- Keeps a 12 V, 7 Ah battery in its box while the lifter above a sheet swings and lands.
- The battery weighs 2.1 kg and stands upright: 151 mm wide, 94 high, 65 deep, with its back toward the box's wall.
- Datum: the middle of the battery's foot edge; x across, y up.
- Three posts end 71 mm from the wall with M5 threads, at (-82.6, 50), (82.6, 50) and (0, 101.1).
- A foam strip 130 x 20 x 4 mm is glued on at y = 50 and presses on the battery. An equal strip lies behind the battery.
- Take jolts of 3 g, or 62 N outward.
- The battery is changed every few years, with a hex key.

Three posts call for a flat plate across the battery's face. It is laser-cut from 3 mm 5052 aluminium and tumbled, because a hand reaches past it at each battery change. Inside the closed box it can stay bare.

Its lower band runs from y = 38 to 62 and is 184 mm long, so it backs the 20 mm foam fully and leaves 6.65 mm of metal outside the end holes. From there the outline rises to the upper post and is 73 mm high in the middle, where bending is greatest. If only the two lower posts held, 62 N over 165 mm would give 2.6 N m and, on the 67.5 mm that the upper hole leaves there, about 25 MPa.

The posts leave 6 mm beyond the battery's 65, so each 4 mm foam is squeezed to 3 and takes up the battery's tolerance. Three 5.5 mm holes let the M5 screws find the posts.

The model, in build123d:

```python
"""Battery bar."""

from build123d import *

UP = (0, 0, 1)
SIDES = (-1, 1)
PANEL_T = 3
BATTERY = (65, 151, 94)
SPACER_D = 10
POST_FOAM = 3
FOAM_SQUEEZE = 0.9
POST_OFF = SPACER_D / 2 + POST_FOAM - FOAM_SQUEEZE
BATTERY_POSTS = [*((s * (BATTERY[1] / 2 + POST_OFF), 50) for s in SIDES), (0, BATTERY[2] + POST_OFF)]  # x, y from the middle of the battery's foot edge


def through(d, points):
    """Holes along z through the part in hand."""
    with Locations(*[(x, y, 0) for x, y in points]):
        Cylinder(d / 2, 400, mode=Mode.SUBTRACT)


corners = [(-92, 38), (92, 38), (92, 62), (14, 111), (-14, 111), (-92, 62)]
thickness = PANEL_T
radius = 4
holes = [(5.5, BATTERY_POSTS)]

with BuildPart() as part:
    with BuildSketch() as outline:
        Polygon(*corners, align=None)
        fillet(outline.vertices(), radius)
    extrude(amount=thickness, dir=UP)
    for d, centres in holes:
        through(d, centres)

result = part.part
```
